This part closes a laser scan head from above, against dust. Datum: lens axis in the head's underside; x right, y back.
- Body's rim at z = 63, x -115 to 59, y -60 to 91, open from x -107 to 51, y -46 to 75. M4 screws from below at (-85, -53.5), (38, -53.5), (-75, 84), (19, 84); dowels at (-45, -53.5), (-28, 84). A 1.5 mm rubber seal lies in a groove in the rim, its middle 2.8 mm outside the opening.
- An upright motor, 40 mm across, stands at (-1, 28) up to z = 123.
- On the right side: two D-sub sockets, shell B, at y = 36, z = 96.5 and 114.5; an M5 air fitting at y = -6, z = 108.5.
- Two 6 mm water tubes leave there at y = 2 and 52, z = 71.5, in grommets 12 mm wide for an 8 mm wall. They stay connected when it comes off.
- Front plate up to z = 85.5, M2.5 screws at x = -103 and 47, z = 71.
- On the left side, a countersunk M3 blanking screw at y = -48.5, z = 74.5.
- A flat plate carries the head from behind. It is bolted to the body's back at y = 91 and rises to z = 137, wider than the hood.
- 25 a year.

The upright motor and the connectors need height, but only at the right and rear. So the hood rises to z = 133 there, over a ceiling at 126.5, and falls away in 45° slopes to the left and front. The slopes start at z = 86, just above the front plate.

It is milled from a 6061-T6 billet. Inside, the room is cut from below in three flat steps at z = 86.5, 106.5 and 126.5, which a plain end mill can reach. The steps follow the slopes and leave at least 5.3 mm of metal. Each slope is faced on an angle plate.

The right wall is 8 mm, to suit the grommets. Their notches are open to the seam, so the hood lifts straight off over the connected tubes. Closed holes would trap it.

The hood's back is set in by 0.5 mm from the body's, to y = 90.5. Flush at y = 91, it would have no gap to the plate behind. A hood that stands out by even 0.05 mm keeps the body from seating flat on that plate, and scrapes along it when lifted.

The sockets get 42.5 x 12 mm windows and M3 threads. The left wall has a shallow recess for a rating label. Black anodising finishes it.

The part in build123d (millimetres):

```python
"""Hood."""

import math
from dataclasses import dataclass, replace
from build123d import *

PITCH = {2: 0.4, 2.5: 0.45, 3: 0.5, 4: 0.7, 5: 0.8, 6: 1}
SUNK_HEAD = 2.24  # ISO 10642: head over shank
POINT = 0.5 / math.tan(math.radians(59))  # height of a drill's point over its diameter
LEAD_IN = 0.3
DOWEL = 4
DOWEL_DEPTH = 5
PIN_FIT = 0.02  # a pin's hole is reamed so much under where it is pressed, and over where it slides
DOWEL_SLIP = DOWEL + PIN_FIT
UP = (0, 0, 1)
RIGHT = (1, 0, 0)
LEFT = (-1, 0, 0)
BACK = (0, 1, 0)
BOTH = (-1, 1)


@dataclass(frozen=True)
class Holes:
    """Like holes that enter a face at spots and run along way."""

    spots: list
    way: tuple
    drill: float
    depth: float
    through: bool = False
    tap: float = 0
    pitch: float = 0
    ream: float = 0
    finished: float = 0  # depth of the thread or of the reamed part
    seat: tuple = ()  # counterbore: diameter, depth
    sink: float = 0  # diameter of a 90 degree countersink


def tapped(m, spots, way, length, through=False, pitch=0):
    pitch = pitch or PITCH[m]
    drill = round(m - pitch, 2 if m < 3 else 1)
    return Holes(spots, way, drill, length if through else length + 2.5 * pitch, through, tap=m, pitch=pitch, finished=length)


def reamed(d, spots, way, length=DOWEL_DEPTH + 0.5, through=False):
    return Holes(spots, way, round(d - 0.2, 1), length if through else length + 1, through, ream=d, finished=length, sink=d + 2 * LEAD_IN)


def at_height(spots, z):
    return [(x, y, z) for x, y in spots]


def facing(spot, way):
    """The place at spot whose z axis looks along way."""
    return Plane(spot, z_dir=way).location


def block(x0, x1, y0, y1, z0, z1, radius=0, mode=Mode.ADD):
    with BuildSketch(Plane.XY.offset(z0), mode=Mode.PRIVATE) as plan:
        with Locations(((x0 + x1) / 2, (y0 + y1) / 2)):
            if radius:
                RectangleRounded(abs(x1 - x0), abs(y1 - y0), radius)
            else:
                Rectangle(abs(x1 - x0), abs(y1 - y0))
    extrude(plan.sketch, amount=z1 - z0, dir=UP, mode=mode)


def prism(plane, points, length, mode=Mode.ADD):
    """A polygon on plane, extruded along its normal. A corner (x, y, r) is rounded."""
    with BuildSketch(plane, mode=Mode.PRIVATE) as section:
        Polygon(*[p[:2] for p in points], align=None)
        for x, y, radius in (p for p in points if len(p) == 3):
            fillet(section.vertices().sort_by_distance((x, y, 0))[0], radius)
    extrude(section.sketch, amount=length, dir=plane.z_dir, mode=mode)


def turned(points, mode=Mode.ADD):
    """A half section (radius, z) revolved about z."""
    with BuildSketch(Plane.XZ, mode=Mode.PRIVATE) as section:
        Polygon(*points, align=None)
    return revolve(section.sketch, Axis.Z, mode=mode)


def rod(d, spot, way, length, mode=Mode.ADD):
    with BuildSketch(Plane(spot, z_dir=way), mode=Mode.PRIVATE) as end:
        Circle(d / 2)
    extrude(end.sketch, amount=length, dir=way, mode=mode)


def drill(*table):
    for h in table:
        r = (h.tap or h.ream or h.drill) / 2
        side = [(r, 0)]
        if h.seat:
            side = [(h.seat[0] / 2, 0), (h.seat[0] / 2, h.seat[1]), (r, h.seat[1])]
        if h.sink:
            side = [(h.sink / 2, 0), (r, h.sink / 2 - r)]
        if h.through:
            side += [(r, h.depth), (0, h.depth)]
        else:
            side += [(r, h.finished), (h.drill / 2, h.finished)] if h.finished else []
            side += [(h.drill / 2, h.depth), (0, h.depth + POINT * h.drill)]
        with BuildPart(mode=Mode.PRIVATE) as hole:
            turned([(0, 0), *side])
        with Locations(*[facing(spot, h.way) for spot in h.spots]):
            add(hole.part, mode=Mode.SUBTRACT)


DSUB_POSTS = 47
DSUB_CUT = (42.5, 12, 3)
HEAD_LEFT, HEAD_RIGHT, HEAD_FRONT, HEAD_BACK, HEAD_H, SEAM, SLOPE = -115, 59, -60, 91, 133, 63, 47
HOOD_BACK = HEAD_BACK - 0.5  # set in from the body's back, clear of the plate that carries the head
HEAD_MIDDLE = (HEAD_LEFT + HEAD_RIGHT) / 2
ROOM = (-107, 51, -46, 75)
ROOM_R = 10
CEILINGS = [(ROOM[0], ROOM[2], 86.5), (-87, -32, 106.5), (-67, -12, 126.5)]  # the hood's room steps in under the slopes: left, front, top
HOOD_SCREWS, HOOD_DOWELS = [(-85, -53.5), (38, -53.5), (-75, 84), (19, 84)], [(-45, -53.5), (-28, 84)]
FACE_Z = 43.5
FACE_SCREW_X = 75
FACE_SCREW_Z = 27.5
BLANK_Y, BLANK_Z = -48.5, (11.5, 74.5)
RATING_Y, RATING_Z, RATING_DEPTH, RATING_R = (-24, 59), (69, 77), 0.5, 1.5  # recess for the rating plate, in the left wall
WATER_Y, WATER_Z = (2, 52), 71.5
TUBE_NOTCH = 12
AIR_Y, AIR_Z, SOCKET_Y, SOCKET_Z = -6, 108.5, 36, (96.5, 114.5)
SIDE_WALL = HEAD_RIGHT - ROOM[1]


def on_right(y, z):
    return Plane((HEAD_RIGHT, y, z), x_dir=BACK, z_dir=RIGHT).location


def face_threads(k):
    return tapped(2.5, [(HEAD_MIDDLE + j * FACE_SCREW_X, HEAD_FRONT, FACE_Z + k * FACE_SCREW_Z) for j in BOTH], BACK, 6.5)


def blank_thread(z):
    return replace(tapped(3, [(HEAD_LEFT, BLANK_Y, z)], RIGHT, 7), sink=3 * SUNK_HEAD)


def arch(width, spot, length, foot, mode=Mode.ADD):
    """Round over spot and square down to z = foot; it runs along x."""
    x, y, z = spot
    rod(width, spot, RIGHT, length, mode)
    block(x, x + length, y - width / 2, y + width / 2, foot, z, mode=mode)


HOOD_THREADS = tapped(4, at_height(HOOD_SCREWS, SEAM), UP, 8.2)
HOOD_PINS = reamed(DOWEL_SLIP, at_height(HOOD_DOWELS, SEAM), UP)
HOOD_AIR = tapped(5, [(HEAD_RIGHT, AIR_Y, AIR_Z)], LEFT, SIDE_WALL + 3, True)
HOOD_POSTS = tapped(3, [(HEAD_RIGHT, SOCKET_Y + k * DSUB_POSTS / 2, z) for z in SOCKET_Z for k in BOTH], LEFT, SIDE_WALL, True)
HOOD_SIDES = [face_threads(1), blank_thread(BLANK_Z[1])]
HEAD_SOCKETS = [on_right(SOCKET_Y, z) for z in SOCKET_Z]

with BuildPart() as hood:
    block(HEAD_LEFT, HEAD_RIGHT, HEAD_FRONT, HOOD_BACK, SEAM, HEAD_H)
    top = hood.faces().sort_by(Axis.Z)[-1].edges()
    chamfer([top.sort_by(Axis.X)[0], top.sort_by(Axis.Y)[0]], SLOPE)
    for left, front, z in CEILINGS:
        block(left, ROOM[1], front, ROOM[3], SEAM, z, ROOM_R, Mode.SUBTRACT)
    with BuildSketch(*[Plane(place) for place in HEAD_SOCKETS]):
        RectangleRounded(*DSUB_CUT)
    extrude(amount=-SIDE_WALL, mode=Mode.SUBTRACT)
    for y in WATER_Y:
        arch(TUBE_NOTCH, (ROOM[1], y, WATER_Z), SIDE_WALL, SEAM, Mode.SUBTRACT)
    prism(Plane.YZ.offset(HEAD_LEFT), [(y, z, RATING_R) for y, z in ((RATING_Y[0], RATING_Z[0]), (RATING_Y[1], RATING_Z[0]), (RATING_Y[1], RATING_Z[1]), (RATING_Y[0], RATING_Z[1]))], RATING_DEPTH, Mode.SUBTRACT)
    drill(HOOD_THREADS, HOOD_PINS, HOOD_AIR, HOOD_POSTS, *HOOD_SIDES)

result = hood.part
```
